- Carries the motor end of a small air pump above a circuit board and damps its vibration.
- The motor is a plain steel can, 15.5 mm in diameter and 14 mm long.
- Datum: the board's top, under the motor's front face. The shaft runs parallel to the board, 11 mm above it.
- The support belongs about 9 mm behind the front face, clear of the electrical tags at the rear end.
- Motor and rotor weigh 11 g and run at 8,000 turns a minute. A tie round the pump's neck, in front, holds the pump down. Nothing else holds the motor sideways.
- The motor must lift out for replacement.
- Worn on a leg, indoors. One for each pump, 20 a year.

The can's underside is 11 − 7.75 = 3.25 mm above the board, and the support has to fill that gap softly and keep the can from rolling aside. A rubber block with a hollow top does both.

I cut its outline from 4 mm NBR sheet by laser and stand it on edge, so the round seat is simply part of the cut. The block is 16 mm wide and 4.5 mm high, and its sheet thickness gives 4 mm of length along the shaft.

The seat has the can's own diameter of 15.5 mm, but its centre is 11.2 mm above the board. The can therefore presses 0.2 mm into the rubber and can't rattle. The seat holds it over an arc of about 60 degrees, with about 4 mm of rubber standing on each side.

The top is open, so the motor lifts straight out. Only the foot is bonded to the board.

The part in FreeCAD (millimetres):

```python
"""Motor cradle, drawn as it is cut. y = 0 is the board's top and y points off the board; z runs forward along the shaft, from 11 mm behind the motor's front face."""

import FreeCAD as App
import Part
from FreeCAD import Vector

PUMP_W = 20
PUMP_PAD_T = 1
MOTOR_D = 15.5
CRANKCASE_D = 17.5
TIE_U = 2.5
CRADLES, CRADLE_W, CRADLE_H, CRADLE_T, CRADLE_SQUEEZE = {"neck": (TIE_U, CRANKCASE_D), "motor": (-9, MOTOR_D)}, 16, 4.5, 4, 0.2
CRADLE_AXIS = PUMP_PAD_T + PUMP_W / 2 + CRADLE_SQUEEZE
name = "motor"

block = Part.makeBox(CRADLE_W, CRADLE_H, CRADLE_T, Vector(-CRADLE_W / 2, 0, 0))
bore = Part.makeCylinder(CRADLES[name][1] / 2, CRADLE_T + 2, Vector(0, CRADLE_AXIS, -1))

result = block.cut(bore)
Part.show(result)
```
